Design the housing that carries one axle of a tracked sprayer under its track beam. The axle turns, with a road wheel on each end. Datum is the axle's centre, midway between the wheels.

The beam's underside is flat, 50.8 mm wide, 31.75 thick, and 50 above the axle. Two 30205 taper roller bearings take the axle; their cups are 52 across and 13 wide, their backs lie 3.7 each side of the middle, and they thrust inward. A 52 × 6 seal closes each end. The wheels' backs are 30 from the middle, the track's guide horns pass 46 below the axle, and the next axle is 204 away.

A stone can put 4.2 kN upward on one wheel, 50 out from the middle. Mud, water and 3,600 a year.

This shape, a thick ring under a flat foot, is a casting at 3,600 a year, and ductile iron stands the knocks from stones. It is sand cast with 1.5 degrees of draft each way from the middle.

The width is 54 mm, which holds both seals and leaves 3 mm to each wheel. The boss is 68 across, so there are 8 mm of iron round the bore at the middle and 12 mm between boss and horns.

Both cups thrust inward, so they need stops near the middle. A shoulder there would have to be bored from two sides. Instead one bore runs right through in one set-up, and two circlip grooves take the stops, so the seats are in line.

The foot is 126 long, with two M12 screws 96 apart into the beam. The stone tips the hanger about the beam's edge: 4.2 × (50 − 25.4) / 25.4 = 4.1 kN, shared by both screws.

The part in CadQuery (millimetres):

```python
"""Wheel hanger. Its bore lies along z, its base toward +y. Drafted both ways from z = 0. Each cup stops on a circlip near the middle of the one bore"""

import cadquery as cq

SIDES = (-1, 1)  # left, right; the right side mirrors the left
B6205 = (25, 52, 15)
TIGHT = 0.01
IRON_SEAT = B6205[1] - TIGHT
WHEEL_Z = 105
PAIR = 20  # half the width over a pair of bearings
TAPER_W = 16.25
HANGER_W = 54
HANGER_L = 126
HANGER_BASE = 13
HANGER_BOSS = 68
HANGER_BOLTS = 96
HANGER_HOLE = 12.5
SPOT_D, SPOT_H, SEAT_CHAMFER = 22, 11, 0.6  # spot faces for the hanger screws, and the bearings' lead-in
CLIP_52 = (55, 2.15)
CLIP_T = 2
END_PLAY = 0.1
CUP_CLIP = PAIR - TAPER_W - CLIP_T - END_PLAY / 2  # from the hanger's middle to each groove
BEAM_Z = 155


def hanger_casting():
    """With 2.5 of stock on its base, and 1 on each end."""
    r, top, end = HANGER_BOSS / 2, BEAM_Z - WHEEL_Z, HANGER_L / 2
    foot = top - HANGER_BASE
    big, small = r - 0.5, 3  # corner radii
    return (
        cq.Workplane("XY")
        .moveTo(-end, top + 2.5)
        .lineTo(-end, foot + small)
        .tangentArcPoint((-end + small, foot), relative=False)
        .lineTo(-r - small, foot)
        .tangentArcPoint((-r, foot - small), relative=False)
        .lineTo(-r, -r + big)
        .tangentArcPoint((-r + big, -r), relative=False)
        .lineTo(r - big, -r)
        .tangentArcPoint((r, -r + big), relative=False)
        .lineTo(r, foot - small)
        .tangentArcPoint((r + small, foot), relative=False)
        .lineTo(end - small, foot)
        .tangentArcPoint((end, foot + small), relative=False)
        .lineTo(end, top + 2.5)
        .close()
        .extrude(HANGER_W / 2 + 1, both=True, taper=1.5)
    )


top, half, r, (groove, width) = BEAM_Z - WHEEL_Z, HANGER_W / 2, IRON_SEAT / 2, CLIP_52
seat = [(r, CUP_CLIP), (groove / 2, CUP_CLIP), (groove / 2, CUP_CLIP + width), (r, CUP_CLIP + width), (r, half - SEAT_CHAMFER), (r + SEAT_CHAMFER, half), (0, half)]
bore = (
    cq.Workplane("XZ")
    .polyline([(x, -z) for x, z in seat[::-1]] + seat)
    .close()
    .revolve(360, (0, 0, 0), (0, 1, 0))
)

# the base and both ends, machined to size
limits = cq.Workplane("XY", origin=(0, top, 0)).box(
    2 * HANGER_L, 2 * HANGER_L, HANGER_W, centered=(True, False, True)
).translate((0, -2 * HANGER_L, 0))

bolts = cq.Workplane("XZ").pushPoints([(k * HANGER_BOLTS / 2, 0) for k in SIDES])
holes = bolts.circle(HANGER_HOLE / 2).extrude(-top)
spots = bolts.circle(SPOT_D / 2).extrude(-(top - SPOT_H))

result = hanger_casting().intersect(limits).cut(bore).cut(holes).cut(spots)
```
